The wave generator of a small strain wave gearbox needs a plug that holds a thin ball bearing oval. It must centre itself in the gear, not on its shaft. Heights are in mm from its front face, positive toward the motor.

- Bearing: inner ring 25.07 bore, 6.35 wide, 0.9 thick. It is to stand out 0.25 on the long axis and in 0.25 on the short one, and must not move rearward.
- Drive: a bronze disc in front, touching at 0. It has a groove 5.00 wide and 1.6 deep across its face, between 18 and 27 diameter. Play in the groove costs accuracy: 0.03 at most.
- Hub: a 13 mm sleeve runs through; the cam floats 0.1 to each side of it.
- Thrust face behind, at 7.6; some end play must remain.
- Torque 0.6 N m, up to 6,000 rpm, in grease.
- 1,500 a year.

An ellipse with half axes of 12.295 and 12.795 mm gives the 0.25 mm wave and grips the ring by 0.02 mm on the diameter. Behind it a round rim, 27 mm across and 1 mm thick, stops the ring.

The bore is 13.2 mm, which is the 0.1 mm of float. The cam is 7.4 mm long and keeps 0.2 mm of end play.

Two tenons on the front face are driven by the groove. They are 4.98 mm wide and 1.5 mm high, so they do not touch its floor. Each carries about 600/(2 × 10.25) = 29 N, so wear and play matter here, not strength. Their flanks are gauged and the cam is paired with its disc.

42CrMo4 is turned with a stub to hold it by. Oval and tenons are milled in that one holding, so they stay true to each other, and the stub is faced off.

CAD program (CadQuery, mm):

```python
"""Cam. The oval plug of the wave generator; long axis and tenons along Y. Origin: its front face"""

import cadquery as cq

EDGE = 0.3  # broken edges and lead-ins
SEAM = 0.2  # chamfer at seams and on small edges
CAM_GRIP = 0.02
WAVE = 0.25  # how far the cam pushes the cup out on its long axis; less than a module, to spare the cup and its bearing
CAM_D = 25.07
CAM_SEAT = 6.4
CAM_RIM_D = 27
CAM_RIM = 1
FLOAT = 0.1
TENON_WIDTH, TENON_HEIGHT, TENON_PLAY, TENON_D, TENON_BORE = 5, 1.5, 0.02, 23, 15
HUB_D = 13
CAM_BORE = HUB_D + 2 * FLOAT


def tenon_bar():
    """A tenon of the coupling, which stands down from z = 0 and has a lead-in on each flank."""
    return (
        cq.Workplane("XY")
        .box(TENON_WIDTH - TENON_PLAY, 2 * TENON_D, TENON_HEIGHT, centered=(True, True, False))
        .translate((0, 0, -TENON_HEIGHT))
        .faces("<Z")
        .edges("|Y")
        .chamfer(EDGE)
    )


tenons = (
    cq.Workplane("XY")
    .circle(TENON_D / 2)
    .circle(TENON_BORE / 2)
    .extrude(-TENON_HEIGHT)
    .faces("<Z")
    .edges(cq.selectors.RadiusNthSelector(-1))
    .chamfer(2 * EDGE)
    .intersect(tenon_bar())
)

rim = (
    cq.Workplane("XY", origin=(0, 0, CAM_SEAT))
    .circle(CAM_RIM_D / 2)
    .extrude(CAM_RIM)
    .faces(">Z")
    .edges()
    .chamfer(SEAM)
)

cam = (
    cq.Workplane("XY")
    .ellipse((CAM_D + CAM_GRIP) / 2 - WAVE, (CAM_D + CAM_GRIP) / 2 + WAVE)
    .extrude(CAM_SEAT)
    .faces("<Z")
    .edges()
    .chamfer(EDGE)
    .union(rim)
    .faces(">Z")
    .workplane(origin=(0, 0, 0))
    .hole(CAM_BORE)
    .edges("%CIRCLE")
    .edges(cq.selectors.RadiusNthSelector(0))
    .chamfer(EDGE)
    .union(tenons)
)

result = cam
```
